- Carries load from the middle of a robot's foot to the toe and heel corners on its right side.
- Datum: the ankle's roll axis, seen from above, and the sole plate's top, 30 mm below that axis. Lengths ahead and behind count from the ankle's pitch axis.
- Foot block: a flat side 13 mm right of the axis, 50 mm long, from 25 mm ahead of the ankle to 25 mm behind it. It starts 8 mm above the sole and ends 20 mm above it, or about 25 mm in the outer 7 mm at either end. M4 threads lie 14 mm above the sole, 18 mm ahead of the ankle and 9 mm behind it. Between them, 8 mm ahead, an M4 spring post needs to pass.
- Sole plate: a countersunk 3.4 mm hole near each corner, 46.5 mm right and 134 mm ahead, and 47 mm right and 39 mm behind. A bar 10 mm high lies across the plate at either end, from 148 mm ahead and from 52 mm behind; the part must end short of both.
- A rubber pad, 5 x 12 x 2 mm, beside the ankle and 31 mm above the sole, must be backed: it ends the foot's roll.
- Worst load: the robot's 191 N on one toe corner, 144 mm ahead of the ankle.
- 8 a year.

Toe strut, heel strut and the piece between them can be one strip, so there is no joint where the bending is greatest. It is laser-cut from 5 mm sheet and bent twice, 16° toward the toe and 60° toward the heel. 5052 takes these bends at 7 mm inside radius. The three holes in its side are drilled after bending: the rear one's edge lies only 4 mm from the 60° bend, which would pull it out of round.

The strip stands on edge. With 191 N on the toe corner, the strip sees 22.7 N m at the block's front edge, 119 mm away. On a section 5 x 23 mm that is 52 MPa. It is worst at the front M4 screw, 126 mm away: 24.1 N m, on a section modulus that the countersunk hole cuts from 441 to 294 mm³. That makes 82 MPa, still well below the alloy's yield. The height tapers toward both ends with the bending moment.

Only the last 24 mm of each wing rests on the sole. There the lower edge is tapped M3, and the screws come up through the plate. Toward the block the lower edge rises to 8 mm above it.

Two countersunk M4 screws hold the strip to the block, and a clear hole between them lets the spring post through. The top edge, 31 mm above the sole, backs the rubber pad.

The part in CadQuery (millimetres):

```python
"""Right foot struts. The origin is on the ankle's pitch axis, straight above the roll axis and 50 mm above the sole plate's top; the front is -y, the right side -x, and z points up."""

from math import cos, radians, sin, tan
import cadquery as cq

ANKLE_HEIGHT = 58
PITCH = {2: 0.4, 2.5: 0.45, 3: 0.5, 4: 0.7, 5: 0.8, 6: 1}  # ISO metric coarse
CLEARANCE = {2: 2.4, 2.5: 2.9, 3: 3.4, 4: 4.5}
TUBE = 30
PAD_OUT = 3
SOLE_T = 5
SOLE_TOP = PAD_OUT + SOLE_T - ANKLE_HEIGHT
FOOT_BLOCK_HALF = 13
FOOT_BASE = (-42, -30)
FOOT_SCREWS, FOOT_POST_Y = (-18, 9), -8  # the post stands ahead of the ankle, so that the roll springs help to lift the toes
RIB_T, RIB_R, RIB_TOP, RIB_END = 5, 7, -19, 10  # the struts of one side are one bent strip
RIB_WINGS = [(-26, 16, 126), (22, 60, 56)]  # where each leaves the block, its splay and its length
RIB_SEAT, RIB_SCREWS_IN = 24, (13, 18)


def tapped(size, depth):
    """A blind tapped hole; the core hole runs three pitches deeper."""
    r, core = size / 2, (size - PITCH[size]) / 2
    end = depth + 3 * PITCH[size]
    return (
        cq.Workplane("XZ")
        .polyline([(0, 0), (r, 0), (r, depth), (core, depth), (core, end), (0, end + core / tan(radians(59)))])
        .close()
        .revolve(360, (0, 0, 0), (0, 1, 0))
    )


FOOT_SCREW_Z = sum(FOOT_BASE) / 2


def wing_plane(root, splay):
    """On the inner face of a strut: x runs from the foot block to the corner of the foot, y up."""
    way = cq.Vector(sin(radians(splay)), cos(radians(splay)) * (1 if root > 0 else -1), 0)
    return cq.Plane(origin=(FOOT_BLOCK_HALF, root, 0), xDir=way, normal=way.cross(cq.Vector(0, 0, 1)))


def wing_point(wing, along, out):
    plane = wing_plane(*wing[:2])
    return plane.toWorldCoords((along, 0, out if wing[0] > 0 else -out)).toTuple()[:2]


RIB_SCREWS = [wing_point(wing, wing[2] - short, RIB_T / 2) for wing, short in zip(RIB_WINGS, RIB_SCREWS_IN)]


def make_left_foot_struts():
    """The toe strut and the heel strut on the +x side of either foot."""
    toe, heel = RIB_WINGS
    outer = [(FOOT_BLOCK_HALF + RIB_T, root - RIB_T * tan(radians(splay / 2)) * (1 if root > 0 else -1)) for root, splay, _ in RIB_WINGS]
    inner = [(FOOT_BLOCK_HALF, heel[0]), (FOOT_BLOCK_HALF, toe[0])]
    struts = (
        cq.Workplane("XY", origin=(0, 0, SOLE_TOP))
        .polyline([
            wing_point(toe, toe[2], 0), wing_point(toe, toe[2], RIB_T), *outer,
            wing_point(heel, heel[2], RIB_T), wing_point(heel, heel[2], 0), *inner,
        ])
        .close()
        .extrude(RIB_TOP - SOLE_TOP)
    )
    for corners, r in ((outer, RIB_R), (inner, RIB_R + RIB_T)):
        for x, y in corners:
            corner = cq.selectors.NearestToPointSelector((x, y, (SOLE_TOP + RIB_TOP) / 2))
            struts = struts.edges("|Z").edges(corner).fillet(r)

    struts = struts.cut(
        cq.Workplane("XY")
        .box(TUBE, heel[0] + 1 - (toe[0] - 2), FOOT_BASE[0] - SOLE_TOP, centered=False)
        .translate((0, toe[0] - 2, SOLE_TOP))
    )
    for root, splay, length in RIB_WINGS:
        struts = struts.cut(
            cq.Workplane(wing_plane(root, splay))
            .polyline([(10, RIB_TOP), (length, SOLE_TOP + RIB_END), (length, RIB_TOP)])
            .close()
            .polyline([(-4, SOLE_TOP), (length - RIB_SEAT, SOLE_TOP), (10, FOOT_BASE[0]), (-4, FOOT_BASE[0])])
            .close()
            .extrude(RIB_T + 1, both=True)
        )

    # clearance holes, those of the screws countersunk for ISO 10642
    side = cq.Workplane("YZ", origin=(FOOT_BLOCK_HALF + RIB_T, 0, FOOT_SCREW_Z))
    struts = (
        struts.copyWorkplane(side)
        .pushPoints([(y, 0) for y in FOOT_SCREWS])
        .cskHole(CLEARANCE[4], 2.24 * 4, 90)
        .copyWorkplane(side)
        .pushPoints([(FOOT_POST_Y, 0)])
        .hole(CLEARANCE[4])
    )
    for x, y in RIB_SCREWS:
        struts = struts.cut(tapped(3, 6).translate((x, y, SOLE_TOP)))
    return struts


result = make_left_foot_struts().mirror("YZ")
```
